Needed: the driven gear between a steering motor and a floor scrubber's steering shaft, 800 a year.

The shaft is plain, 20 mm, and may be cross-drilled. The motor's pinion has 22 teeth of module 2 at 20°, and its axis is 66 mm from the shaft's. Measured down from the underside of the shelf that carries the motor, the pinion's teeth lie between 10 and 26 mm. Bolt heads hang 6.4 mm below the shelf, 45 mm from the shaft's axis. A chain runs under the gear, its top 78 mm down, and a cover stands 59 mm ahead of the axis. Peak torque is 45 N·m, reversing, at no more than 30 rpm. A rider also turns it by hand, so play should be small.

The centre distance fixes the ratio: 66 mm at module 2 is 66 teeth in all, so this gear has 44 and turns at half the motor's speed. Its tips reach 46 mm from the axis and stay 13 mm clear of the cover.

I match the pinion's 16 mm face. At 45 N·m the teeth carry 45 / 0.044 = 1.02 kN. With a form factor of 0.4 that is 80 MPa at the root, easy for C45 without hardening. The teeth are hobbed, thinned for slight backlash, and the gear is blackened against damp.

The teeth pass 3.6 mm under the bolt heads. Between teeth and shelf there are only 10 mm, too little for the hub, so it goes below: 34 mm across and 14 mm long. A 5 mm hole through its middle takes a spring pin, which fixes the gear both in turning and in height.

The model, in CadQuery:

```python
"""Steering gear. z = 0 is the underside of the teeth, 26 mm below the shelf's underside, and z points up."""

import math
import cadquery as cq

SHAFT_D = 20
MODULE = 2
GEAR_TEETH = 44
GEAR_FACE = 16
GEAR_HUB = 14
GEAR_HUB_D = 34
BACKLASH = 0.15


def polar(radius, angle):
    return radius * math.cos(math.radians(angle)), radius * math.sin(math.radians(angle))


def involute_wheel(teeth):
    pitch = MODULE * teeth / 2
    base, root, tip = pitch * math.cos(math.radians(20)), pitch - 1.25 * MODULE, pitch + MODULE
    roll = lambda r: math.tan(math.acos(min(base / r, 1))) - math.acos(min(base / r, 1))
    half = lambda r: math.degrees((math.pi * MODULE / 2 - BACKLASH) / (2 * pitch) + roll(pitch) - roll(r))
    radii = [root + (tip - root) * k / 6 for k in range(7)]
    wheel = cq.Workplane("XY").moveTo(*polar(root, -half(root)))
    for angle in [360 * k / teeth for k in range(teeth)]:
        rising, falling = [[polar(r, angle + way * half(r)) for r in radii] for way in (-1, 1)]
        wheel = (
            wheel.spline(rising[1:], includeCurrent=True)
            .lineTo(*falling[-1])
            .spline(falling[-2::-1], includeCurrent=True)
            .lineTo(*polar(root, angle + 360 / teeth - half(root)))
        )
    return wheel.close()


hub = cq.Workplane("XY", origin=(0, 0, -GEAR_HUB)).circle(GEAR_HUB_D / 2).extrude(GEAR_HUB)
bore = cq.Workplane("XY", origin=(0, 0, -GEAR_HUB)).circle(SHAFT_D / 2).extrude(GEAR_HUB + GEAR_FACE)
cross_hole = cq.Workplane("XZ", origin=(0, 0, -GEAR_HUB / 2)).circle(5 / 2).extrude(25, both=True)  # ISO 8752 spring pins

gear = involute_wheel(GEAR_TEETH).extrude(GEAR_FACE).union(hub).cut(bore).cut(cross_hole)

result = gear
```
